Under each rear motor of a small quadcopter is a round pod, open below. A cover must close it, hide the wires and let the motor draw cooling air from underneath.

Datum: centre of the pod's lower rim, z up, in mm.
- Pod: 22.8 outside diameter, wall 1.2.
- Fixing: two bosses, 3.7 across, end at z 1.5, at x 3.0, y ±6.5. They take thread-forming screws 1.7 x 5 with heads 3.2 across and 1.4 high.
- Above: the motor's screw heads come down to z 2.7.
- Heads must not stand out below, where they would catch on grass.
- Load: handling only.
- Dry weather, 0 to 40 °C.
- Quantity: 60,000 a year.

The cover is a plain ABS disc, moulded in a two-part tool without slides. It matches the pod's 22.8 mm outline and is 1.3 mm thick, with its lower edge bevelled.

The bosses end 1.5 mm inside the pod, so the disc rises to them in two cups. Each cup has a 1.2 mm floor for the screw to clamp. The head then lies about 0.2 mm inside the lower face, and the screw has 3.8 mm left in the boss. The cups stop well below the motor's screw heads.

Air comes in through three slots, 12 x 1.4 mm, side by side between the cups. Together they open 49 mm2. Narrow slots keep out more grit than one round hole of that area, which would be 8 mm across.

CAD program (CadQuery, mm):

```python
"""Pod cap."""

import math
import cadquery as cq

WALL = 1.3  # thickness of the disc
THIN = 1.2  # floors of the cups
RIB = 1.0
FINE_DRAFT = 0.6  # degrees; cups and their bores
SMALL_SCREW = dict(hole=2.0, head=3.6)
POD_R = 11.4
CAP_VENTS, CAP_VENT = 3, (12, 1.4, 2.6)  # length, width, pitch
CAP_SCREW_R, CAP_SCREW_ANGLE, CAP_CUP = 7.2, 65, 1.5


def polar(radius, angle):
    return radius * math.cos(math.radians(angle)), radius * math.sin(math.radians(angle))


def posts(spots, d, tip, root):
    """Round bosses, or cored holes, that are d across at the tip and widen toward the root below it."""
    height = tip - root
    root_radius = d / 2 + height * math.tan(math.radians(FINE_DRAFT))
    return (
        cq.Workplane("XY", origin=(0, 0, root))
        .pushPoints(spots)
        .circle(root_radius)
        .extrude(height, taper=FINE_DRAFT)
    )


cap_screw_spots = [polar(CAP_SCREW_R, side * CAP_SCREW_ANGLE) for side in (1, -1)]

disc = (
    cq.Workplane("XZ")
    .polyline([(0, -WALL), (POD_R - 0.6, -WALL), (POD_R, -0.8), (POD_R, 0), (0, 0)])
    .close()
    .revolve(360, (0, 0, 0), (0, 1, 0))
)

# Cups that sink a screw's head from the underside; they end at CAP_CUP
cups = posts(cap_screw_spots, SMALL_SCREW["head"] + 2 * RIB, CAP_CUP, -WALL + RIB)
bores = posts(cap_screw_spots, SMALL_SCREW["head"], CAP_CUP - THIN, -WALL - 1)
screw_holes = (
    cq.Workplane("XY", origin=(0, 0, CAP_CUP))
    .pushPoints(cap_screw_spots)
    .circle(SMALL_SCREW["hole"] / 2)
    .extrude(-THIN)
)

# the motor draws its air through these
vents = (
    cq.Workplane("XY")
    .rarray(1, CAP_VENT[2], 1, CAP_VENTS)
    .slot2D(*CAP_VENT[:2])
    .extrude(-WALL)
)

result = disc.union(cups).cut(bores).cut(screw_holes).cut(vents)
```
